Please design the flange that closes the end of a clear hull tube and carries a dome or cover. The ROV dives to 50 m, in fresh or sea water; 60 flanges a year.

Datum: hull axis and the flange's sealing face, depths measured inward.
- Tube: 105 mm outside, end at 8 mm, bored 99 mm for 24 mm, with two 94 × 3 O-rings.
- Clamp ring: bore 110 mm, outer face nominally at 1 mm but up to 0.5 mm off. Its top cap lifts off, and only this cap has a lip at that face: 107.4 mm bore, 2 mm thick, from 24.2 mm above the axis upward. The lip must hold the flange in.
- Dome or cover: six M3 screws on a 102 mm circle and an 84 × 2 face O-ring. It must seat on the flange, never on the ring.
- A battery whose corners reach 38.8 mm from the axis passes through.
- Tray feet on a 90.2 mm circle rest inside, from 6 to 19 mm deep.

Pressure is 0.5 MPa from outside, or 0.05 MPa from inside.

Two seals, metal threads and a thin spigot in sea water call for 6061-T6, turned from hollow bar. The screw holes follow on the mill, and anodising comes last, so that the threads are coated too.

The nose is 107 mm in diameter and 3.6 mm long: 1 mm proud of the ring, 2 mm for the lip and 0.6 mm of play. The cover therefore seats on the flange even when the ring is 0.5 mm out. Behind it a 109.94 mm collar catches the lip by 1.3 mm, along the top only. Inside pressure pushes with 0.05 × 7,700 mm² = 385 N. As the lip ends 24.2 mm above the axis, this also tips the flange with 385 × 24.2 = 9,300 N mm. The spigot takes that over its 20 mm of contact in the tube, with 9,300 / 20 = 465 N at each end.

The spigot is 98.8 mm with grooves to 94.2 mm, which squeezes the 3 mm rings by 20%. Its bore is 91 mm for the tray feet, leaving 1.6 mm under the grooves: 0.5 × 47.1 / 1.6 = 15 MPa. The mouth narrows to 80 mm over the front 4 mm, to back the face seal and still pass the battery. The M3 holes run through, outside both seals.

The part in FreeCAD (millimetres):

```python
"""End flange. The sealing face is at z = 0 and z points outward, so depths are negative."""

import FreeCAD as App
import Part
from FreeCAD import Vector

M3 = 3
LIP_L = 2
LEAD_IN = 0.5
SPIGOT_D, SPIGOT_L, GROOVE_D, GROOVE_W, GROOVES = 98.8, 24, 94.2, 4, (8, 16)  # glands for O-rings 94 x 3
SEAL_LEAD, SEAL_LEAD_L = 0.7, 2
FACE_PROUD, LIP_PLAY = 1, 0.6  # a ring lies within 0.5 of its place: dome and cover seat on the flange alone, and the lip always drops in front of the collar
NOSE_L = FACE_PROUD + LIP_L + LIP_PLAY
FLANGE_T, NOSE_D, FLANGE_BORE, FLANGE_MOUTH, MOUTH_L = 8, 107, 91, 80, 4
FLANGE_D, BORE_LEAD = 109.94, 1.5  # it slides in the ring while the top cap is off
FACE_GROOVE, FACE_GROOVE_W, FACE_GROOVE_DEPTH = 84, 2.8, 1.55  # gland for O-ring 84 x 2
BOLT_R, BOLTS = 51, 6


def turned(outline):
    """A solid of revolution about z from (r, z) corners."""
    points = [Vector(r, 0, z) for r, z in outline]
    face = Part.Face(Part.makePolygon(points + points[:1]))
    return face.revolve(Vector(0, 0, 0), Vector(0, 0, 1), 360)


def spigot(d, length, root, width, grooves):
    """(r, z) of a sealing spigot from its shoulder to its tip."""
    line = [(d / 2, 0)]
    for at in grooves:
        line += [(d / 2, at - width / 2), (root / 2, at - width / 2), (root / 2, at + width / 2), (d / 2, at + width / 2)]
    return line + [(d / 2, length - SEAL_LEAD_L), (d / 2 - SEAL_LEAD, length)]


def flange_outline():
    tip = [(r, -FLANGE_T - z) for r, z in spigot(SPIGOT_D, SPIGOT_L, GROOVE_D, GROOVE_W, GROOVES)]
    outside = [(NOSE_D / 2, 0), (NOSE_D / 2, -NOSE_L), (FLANGE_D / 2, -NOSE_L), (FLANGE_D / 2, LEAD_IN - FLANGE_T), (FLANGE_D / 2 - LEAD_IN, -FLANGE_T), *tip]
    end = -FLANGE_T - SPIGOT_L
    return outside + [(FLANGE_BORE / 2 + BORE_LEAD, end), (FLANGE_BORE / 2, end + BORE_LEAD), (FLANGE_BORE / 2, -MOUTH_L), (FLANGE_MOUTH / 2, -MOUTH_L), (FLANGE_MOUTH / 2, 0)]


flange = turned(flange_outline())

down = Vector(0, 0, -1)
groove = Part.makeCylinder(FACE_GROOVE / 2 + FACE_GROOVE_W, FACE_GROOVE_DEPTH, Vector(0, 0, 0), down)
groove = groove.cut(Part.makeCylinder(FACE_GROOVE / 2, FACE_GROOVE_DEPTH, Vector(0, 0, 0), down))
flange = flange.cut(groove)

for i in range(BOLTS):
    place = App.Rotation(Vector(0, 0, 1), 90 + i * 360 / BOLTS).multVec(Vector(BOLT_R, 0, 0))
    flange = flange.cut(Part.makeCylinder(M3 / 2, FLANGE_T, place, down))

result = flange
Part.show(result)
```
